We need the upright that holds the top of a lift's guide rod on a wheeled rehabilitation frame. Heights are from the top of the base rail, a steel tube 40 mm wide, on which it stands.

- A steel arm, 30 wide and 40 high, is welded to its rear face with its middle at 1,046 mm. It pulls forward with up to 410 N.
- Two shorter steel pillars stand 72 mm in front and behind, centre to centre, each 25 deep. Plates at 844 to 848 mm tie them to the upright.
- Cover panels lie flat along both sides, 40 mm apart.
- A 4 mm lid closes the top at 1,072 mm.
- A handset with a magnetic back is parked on its outer side.

Indoor use, wiped with disinfectant. 200 a year.

The panels fix the width at 40 mm, and the arm and the magnet both call for steel. That makes it a length of 40 × 40 × 2 mm square tube in S235, sawn square and powder coated after welding.

The length is 1,068 mm: the lid's top at 1,072 less its 4 mm. The arm's upper edge comes to 1,066, so its end still lies wholly on the tube.

Taken alone, without the two pillars, the tube sees 410 N × 1.046 m = 429 N m at its foot. With a section modulus of about 3,470 mm³ that is 124 MPa, about half of yield. It would lean 10.7 mm at the arm; the pillars, tied in at 848 mm, reduce that.

There are no holes. The panels fasten to the pillars and the rail, so the post needs only two saw cuts and no jig drilling.

The model, in FreeCAD:

```python
"""Post."""

import FreeCAD as App
import Part
from FreeCAD import Vector

TUBE = 40
TUBE_R = 4
TUBE_WALL = 2
RAIL_Z = 122
DECK = RAIL_Z + TUBE / 2
POST_TOP = 1214
LID_T = 4


def rounded_rectangle(w, h, r):
    x, y = w / 2, h / 2
    up = Vector(0, 0, 1)
    edges = [
        Part.makeLine(Vector(-x + r, -y, 0), Vector(x - r, -y, 0)),
        Part.makeCircle(r, Vector(x - r, -y + r, 0), up, 270, 360),
        Part.makeLine(Vector(x, -y + r, 0), Vector(x, y - r, 0)),
        Part.makeCircle(r, Vector(x - r, y - r, 0), up, 0, 90),
        Part.makeLine(Vector(x - r, y, 0), Vector(-x + r, y, 0)),
        Part.makeCircle(r, Vector(-x + r, y - r, 0), up, 90, 180),
        Part.makeLine(Vector(-x, y - r, 0), Vector(-x, -y + r, 0)),
        Part.makeCircle(r, Vector(-x + r, -y + r, 0), up, 180, 270),
    ]
    return Part.Face(Part.Wire(edges))


def tube_section(w, h, wall, r):
    outer = rounded_rectangle(w, h, r)
    if r > wall:
        inner = rounded_rectangle(w - 2 * wall, h - 2 * wall, r - wall)
    else:
        inner = Part.makePlane(w - 2 * wall, h - 2 * wall, Vector(wall - w / 2, wall - h / 2, 0))
    return outer.cut(inner).Faces[0]


post = tube_section(TUBE, TUBE, TUBE_WALL, TUBE_R).extrude(Vector(0, 0, POST_TOP - LID_T - DECK))

result = post
Part.show(result)
```
